Upper shell of a child's wired handset for a toy crane, at most 90 x 40 x 30 mm. Datum: the handset's underside, middle of the front end; x across, y rearward, z up, in mm.

- Battery cover: meets it at z = 4.5, outline 32 x 78, corners R4. Its latch (4.4 wide, y = 1.5 to 2.5, tip z = 14.5) hooks 0.7 forward at z = 10.7; a thumb releases it, and its tip may bend 1.4 at most. Its M2 screw is at y = 60.8.
- Two LR6 cells: x = ±7.35, z = 8.7, y = 6.3 to 56.6, plus to the rear at x = -7.35 and to the front at x = 7.35; polarity shown.
- Cell bridge: 0.3 strip, back at y = 3.3, 28.6 wide plus 0.5 barbs at each end. Its bar reaches up to z = 7.5; above it stand leaves 5 wide at x = ±7.35 and a wing 1.8 wide at each end.
- Circuit board: top z = 6.1, y = 57.4 to 76.3, tapping screw 2.2 at y = 67.5. Lead socket 5.9 x 4.8 on it faces rearward. Two cell contacts stand on it at x = ±7.35, backs at y = 59.6.
- Buttons: x = ±7.5, y = 67.5, shank 6.4, flange 8.2 up to z = 16.4, top z = 25.5, stroke 0.8.
- 6,000 a year.

So many neighbours in one shell call for a moulding. ABS takes thin walls, a press-in insert and the bridge's barbs. Walls are 1.3 mm with 0.6 degrees of draft, and the mould parts at the seam.

The shell's top lies at z = 18 over the cells and rises to z = 21 at the buttons. Sleeves with 6.7 mm bores guide them and end just above their flanges, so a button can't come out.

A thumb notch in the front end has its floor at z = 10.5, which is the latch's ledge. A wall behind the latch stops its tip after 1.4 mm.

Ribs cradle the cells, others back the bridge's leaves and pinch its ends, and plus and minus are moulded over the cells' places. A partition and two bosses carry the board. One boss takes its screw, the other a brass M2 insert, because the cover is opened often. The socket's notch is open toward the seam, so the board drops straight in.

CAD program (CadQuery, mm):

```python
"""Handset case."""

import math
import cadquery as cq

DRAFT = 0.6
TAPPER_PILOT = 1.75
TAPPER_BOSS = 4.6
HAND_W, HAND_L, HAND_H, HEAD_H, HAND_R, HAND_EDGE = 32, 78, 18, 21, 4, 2
HAND_WALL, SEAM, SLOPE = 1.3, 4.5, (52, 59)
BUTTON_X = 7.5
BUTTON_Y = 67.5
BUTTON_TRAVEL = 0.8
BUTTON_FLANGE, BUTTON_BORE, SLEEVE_T = 3, 6.7, 0.9
NOTCH_W, NOTCH_DEEP, NOTCH_R, NOTCH_Z = 6.6, 2.8, 2.7, 10.5
LATCH_T = 1
LATCH_FACE = HAND_WALL + 0.2
LATCH_TRAVEL = 1.4              # of its tip, to the wall behind it; the barb is free at 1
CELL_L = 50.3
CELL_X = 7.35
CELL_Y = 6.3
CELL_Z = 8.7
CRADLES, CRADLE_T, CRADLE_R = (17, 45), 1.3, 7.3
SIGNS, SIGN_L, SIGN_W, SIGN_H = (11.5, 49.5), 4, 0.9, 0.3              # polarity signs over the cells (IEC 62115)
STRIP_T = 0.3
LEAF_W = 5
LEAF_REACH = 3
BRIDGE_W = 28.6
BRIDGE_BAR = 3
WING_W = 1.8
BRIDGE_Y, CONTACT_Y = CELL_Y - LEAF_REACH, CELL_Y + CELL_L + LEAF_REACH  # backs of the strips
BOARD_T = 1.6
BOARD_TOP = SEAM + BOARD_T
PARTITION_T, COVER_SCREW_Y = 1.2, 60.8
INSERT_D, INSERT_L, INSERT_BOSS = 3, 4, 5.6
SWITCH_H = 6.5
BUTTON_Z = BOARD_TOP + SWITCH_H + BUTTON_TRAVEL
SWITCHES = [(s * BUTTON_X, BUTTON_Y) for s in (-1, 1)]
JACK_W = 5.9
JACK_H = 4.8


def tan(degrees):
    return math.tan(math.radians(degrees))


def level(z):
    return cq.Workplane("XY", origin=(0, 0, z))


def rounded_rect(width, length, radius):
    return cq.Sketch().rect(width, length).vertices().fillet(radius)


def drafted_ribs(z, height, points, width, length):
    """Sharp-cornered ribs of the given size at their foot z, wider toward the top."""
    spread = 2 * height * tan(DRAFT)
    return (
        level(z + height)
        .pushPoints(points)
        .rect(width + spread, length + spread)
        .extrude(-height, taper=DRAFT)
    )


def handset_plan(inset):
    plan = rounded_rect(HAND_W - 2 * inset, HAND_L - 2 * inset, HAND_R - inset)
    return cq.Workplane("XY", origin=(0, HAND_L / 2, SEAM)).placeSketch(plan)


def case_form(inset=0.0):
    """The case above the seam as a solid: its outside, or with an inset its room."""
    shift = inset * math.tan(math.atan2(HEAD_H - HAND_H, SLOPE[1] - SLOPE[0]) / 2)
    kinks = [(SLOPE[0] + shift, HAND_H - inset), (SLOPE[1] + shift, HEAD_H - inset)]
    side = (
        cq.Sketch()
        .polygon([(-1, 0), (HAND_L + 1, 0), (HAND_L + 1, HEAD_H - inset), kinks[1], kinks[0], (-1, HAND_H - inset), (-1, 0)])
        .vertices(cq.selectors.BoxSelector((0, -1, -1), (HAND_L, HEAD_H + 1, 1)))
        .fillet(4)
    )
    form = handset_plan(inset).extrude(HEAD_H, taper=DRAFT)
    form = form.intersect(cq.Workplane("YZ").placeSketch(side).extrude(HAND_W, both=True))
    return (
        form.faces()
        .filter(lambda f: f.normalAt().z > 0.5)
        .edges()
        .filter(lambda e: abs(e.Center().x) > 1 or not SLOPE[0] - 3 < e.Center().y < SLOPE[1] + 3)
        .fillet(HAND_EDGE - inset)
    )


def latch_notch():
    """The thumb notch in the case's front end; its floor is the latch's ledge."""
    return (
        level(HAND_H + 1)
        .placeSketch(rounded_rect(NOTCH_W, 2 * NOTCH_DEEP, NOTCH_R))
        .extrude(NOTCH_Z - HAND_H - 1, taper=3)
    )


def jack_notch():
    """The opening for the lead's socket in the case's rear end; it is open toward the seam."""
    half, top = JACK_W / 2 + 0.2, BOARD_TOP + JACK_H + 0.2
    foot = half + (top - SEAM + 1) * tan(3)
    return (
        cq.Workplane("XZ", origin=(0, HAND_L, 0))
        .polyline([(-foot, SEAM - 1), (foot, SEAM - 1), (half, top), (-half, top)])
        .close()
        .extrude(2 * HAND_WALL, both=True)
    )


def cradles(root_z, tip_z):
    """Cross ribs that seat both cells."""
    ribs = (
        level(root_z)
        .pushPoints([(0, y) for y in CRADLES])
        .rect(HAND_W - 2 * HAND_WALL + 0.6, CRADLE_T)
        .extrude(tip_z - root_z, taper=DRAFT)
    )
    cells = cq.Workplane("XZ").pushPoints([(-CELL_X, CELL_Z), (CELL_X, CELL_Z)]).circle(CRADLE_R).extrude(-HAND_L)
    return ribs.cut(cells)


inner, hidden = HAND_W / 2 - HAND_WALL, case_form(HAND_WALL / 2)
stop_y, sleeve_z = LATCH_FACE + LATCH_T + LATCH_TRAVEL, BUTTON_Z + BUTTON_FLANGE + 0.2
step_x = (CELL_X + LEAF_W / 2 + BRIDGE_W / 2 - WING_W) / 2

# a wall round the latch stops it before it is overbent
fittings = (
    level(NOTCH_Z)
    .placeSketch(rounded_rect(NOTCH_W + 2, 2 * (stop_y + 1), 1.4))
    .extrude(HAND_H - NOTCH_Z, taper=-DRAFT)
)
fittings = fittings.cut(
    level(NOTCH_Z)
    .placeSketch(rounded_rect(NOTCH_W + 0.2, 2 * stop_y, 0.5))
    .extrude(HAND_H - NOTCH_Z, taper=DRAFT)
)
# partition behind the cell contacts, and the bosses of insert and screw; the board lies on their edges
fittings = fittings.union(
    drafted_ribs(BOARD_TOP, HEAD_H, [(0, CONTACT_Y + 0.15 + PARTITION_T / 2)], HAND_W, PARTITION_T - 0.2)
)
for y, d in ((COVER_SCREW_Y, INSERT_BOSS), (BUTTON_Y, TAPPER_BOSS)):
    fittings = fittings.union(level(BOARD_TOP).center(0, y).circle(d / 2).extrude(HEAD_H, taper=-DRAFT))
# sleeves guide the buttons
fittings = fittings.union(
    level(sleeve_z).pushPoints(SWITCHES).circle(BUTTON_BORE / 2 + SLEEVE_T).extrude(HEAD_H - sleeve_z, taper=-DRAFT)
)
# the cell bridge has a rib behind each leaf; each end is pinched between two more, and stops on the front one's step
for z, points, width, length in (
    (SEAM + 1, [(-CELL_X, 0), (CELL_X, 0)], 1, 2 * (BRIDGE_Y - 0.12)),
    (SEAM + 1, [(-step_x, 0), (step_x, 0)], 0.9, 2 * BRIDGE_Y),
    (SEAM + 1, [(s * inner, BRIDGE_Y + STRIP_T + 0.6) for s in (-1, 1)], 2 * (inner - BRIDGE_W / 2 + 1.3), 1.2),
    (SEAM + BRIDGE_BAR, [(-step_x, 0), (step_x, 0)], 1, 2 * (BRIDGE_Y + STRIP_T + 0.3)),
):
    fittings = fittings.union(drafted_ribs(z, HAND_H, points, width, length))
fittings = fittings.union(cradles(HAND_H - HAND_WALL / 2, CELL_Z + 4))
# plus at the left cell's rear end and the right cell's front end, minus at the others
fittings = fittings.union(
    level(HAND_H - HAND_WALL - SIGN_H)
    .pushPoints([(s * CELL_X, y) for s in (-1, 1) for y in SIGNS])
    .rect(SIGN_L, SIGN_W)
    .extrude(2 * SIGN_H)
)
fittings = fittings.union(
    level(HAND_H - HAND_WALL - SIGN_H)
    .pushPoints([(CELL_X, SIGNS[0]), (-CELL_X, SIGNS[1])])
    .rect(SIGN_W, SIGN_L)
    .extrude(2 * SIGN_H)
)
fittings = fittings.intersect(hidden)

case = case_form().cut(case_form(HAND_WALL)).union(fittings)
# two grooves across the slope
case = case.cut(
    cq.Workplane("YZ")
    .pushPoints([(SLOPE[0] + f * (SLOPE[1] - SLOPE[0]), HAND_H + f * (HEAD_H - HAND_H) + 0.3) for f in (1 / 3, 2 / 3)])
    .circle(0.55)
    .extrude(HAND_W, both=True)
)
case = case.cut(latch_notch()).cut(jack_notch())
case = case.cut(
    level(HEAD_H).pushPoints(SWITCHES).circle(BUTTON_BORE / 2).extrude(sleeve_z - HEAD_H, taper=-DRAFT)
)
# holes for the board's screw and the cover's insert
for y, d in ((COVER_SCREW_Y, INSERT_D - 0.7), (BUTTON_Y, TAPPER_PILOT - 0.24)):
    case = case.cut(
        level(HEAD_H - HAND_WALL - 0.6).center(0, y).circle(d / 2).extrude(-HEAD_H, taper=-DRAFT)
    )
case = case.cut(level(BOARD_TOP).center(0, COVER_SCREW_Y).circle(INSERT_D / 2).extrude(INSERT_L + 1))

result = case
```
